Each axle of a crawling toy carries one of these gears, which must turn with it. Distances are along the axle from the face of its flange, in mm.

- Axle: steel. A knurled seat 2.3 across runs from 0 to 2.0, then the shank is 2.0 across to the end, 21.4 away. The last 2 mm is knurled too. The gear goes on from that end, by a child's hand.
- Flange: 3.4 across; it stops the gear.
- Bearing boss: its face is at 5.15, and the gear runs against it.
- Mating wheels, both module 0.45 and profile shift −0.7: 32 teeth, from 3.85 to 5.05, with its axis 11.475 away; and 55 teeth, from 3.2 to 5.0, 16.65 away.
- Torque 2.5 mN m, 5 at stall; 33 rpm, dry.
- Two per toy: 200,000 a year.

Both centre distances give the same answer: 2 × 11.475 / 0.45 − 32 = 19 teeth, with a shift of +0.7 to suit the wheels.

A child has to get it past 19 mm of axle, so it mustn't grip on the way. The bore is 2.1 mm and slides over the shank and its knurled end. Only the hub is bored to 2.28 mm, and past a 0.3 mm lead-in it bites on the 2.3 mm seat, for the last 1.7 mm of the push. At stall the seat has to hold 5 mN m / 1.15 mm = 4.3 N.

The gear is 5.0 mm long, which leaves 0.15 mm to the boss. Teeth take 2.6 mm of that, wider than either wheel. The hub is 4.4 mm across, about 1 mm of acetal round the seat. The gate is sunk in a well, clear of the boss.

CAD program (build123d, mm):

```python
"""Axle gear. It slides over the axle's end and shank, and grips only the thicker seat at the flange.
Z = 0 is the toothed face, next to the bearing boss. The hub's end, at Z = 5.0, meets the flange, so Z runs against the brief's distances."""

import functools
import math
from build123d import *

def polar(length, angle):
    return Vector(length * math.cos(math.radians(angle)), length * math.sin(math.radians(angle)))


DRAFT = 1.0
LEAD_IN = 0.3
SLOPE = math.tan(math.radians(DRAFT))
PRESS = 0.02
SLIP = 0.1
MODULE = 0.45
PRESSURE_ANGLE = 20
BACKLASH = 0.08
TIP_ROOM = 0.25
PINION_FLARE = -0.15
AXLE_TEETH = 19
SHIFT, PINION_TIP, WHEEL_TIP = 0.7, 1.4, 0.7  # in modules
PINION_FORM = (MODULE, SHIFT, PINION_TIP, WHEEL_TIP + TIP_ROOM, PINION_FLARE)
WELL_D = 1.5
WELL_DEPTH = 0.3
AXLE_WELL_AT = 3.0
AXLE_GEAR_T = 2.6
GEAR_HUB_D = 4.4
GEAR_HUB_T = 2.4
AXLE_D = 2.0
GEAR_SEAT_D = 2.3
KNURL_L = 2.0


def boss(at, d, root, tip):
    """A round boss along Z, d across at its tip, drafted toward its root."""
    with BuildPart() as part:
        with BuildSketch(Plane.XZ):
            Polygon((0, tip), (d / 2, tip), (d / 2 + abs(root - tip) * SLOPE, root), (0, root), align=None)
        revolve(axis=Axis.Z)
    return part.part.moved(Location(at))


def bore(at, d, mouth, floor):
    """The room of a straight hole along Z with a lead-in at its mouth."""
    with BuildPart() as part:
        with BuildSketch(Plane.XZ):
            Polygon((0, mouth), (d / 2 + LEAD_IN / 2, mouth), (d / 2, mouth + math.copysign(LEAD_IN, floor - mouth)), (d / 2, floor), (0, floor), align=None)
        revolve(axis=Axis.Z)
    return part.part.moved(Location(at))


@functools.cache
def teeth(count, module, shift, addendum, dedendum, flare):
    """An involute outline with a tooth on +X; under the base circle a wheel's teeth widen, and a pinion's are relieved for the wheel's long tips."""
    pitch, slope = module * count / 2, math.radians(PRESSURE_ANGLE)
    base, root, tip = pitch * math.cos(slope), pitch - module * dedendum, pitch + module * addendum
    thickness = module * (math.pi / 2 + 2 * shift * math.tan(slope)) - BACKLASH / 2

    def half_angle(radius):
        roll = math.acos(min(1, base / radius))
        return math.degrees(thickness / 2 / pitch + math.tan(slope) - slope - math.tan(roll) + roll)

    start = max(base, root)
    radii = [start + (tip - start) * (k / 4) ** 1.5 for k in range(5)]
    foot = half_angle(root) - math.degrees(flare * (root - start) / root)
    with BuildLine() as tooth:
        for way in (-1, 1):
            Spline(*(polar(r, way * half_angle(r)) for r in radii))
            if root < base:
                Line(polar(root, way * foot), polar(base, way * half_angle(base)))
        RadiusArc(polar(tip, -half_angle(tip)), polar(tip, half_angle(tip)), -tip)
        RadiusArc(polar(root, foot), polar(root, 360 / count - foot), -root)
    with BuildSketch() as outline:
        make_face([edge.rotate(Axis.Z, 360 * k / count) for k in range(count) for edge in tooth.edges()])
    return outline.sketch


def gate_well(reach):
    """A dimple in a gear's back, in which the gate's stub stands below the face."""
    return boss((reach, 0), WELL_D - 0.1, 0, WELL_DEPTH)


height = AXLE_GEAR_T + GEAR_HUB_T
with BuildPart() as gear:
    extrude(teeth(AXLE_TEETH, *PINION_FORM), amount=AXLE_GEAR_T, dir=(0, 0, 1))
    add(boss((0, 0), GEAR_HUB_D, AXLE_GEAR_T, height))
    add(bore((0, 0), GEAR_SEAT_D - PRESS, height, height - KNURL_L - 2 * LEAD_IN), mode=Mode.SUBTRACT)
    Hole((AXLE_D + SLIP) / 2)
    add(gate_well(AXLE_WELL_AT), mode=Mode.SUBTRACT)

result = gear.part
```
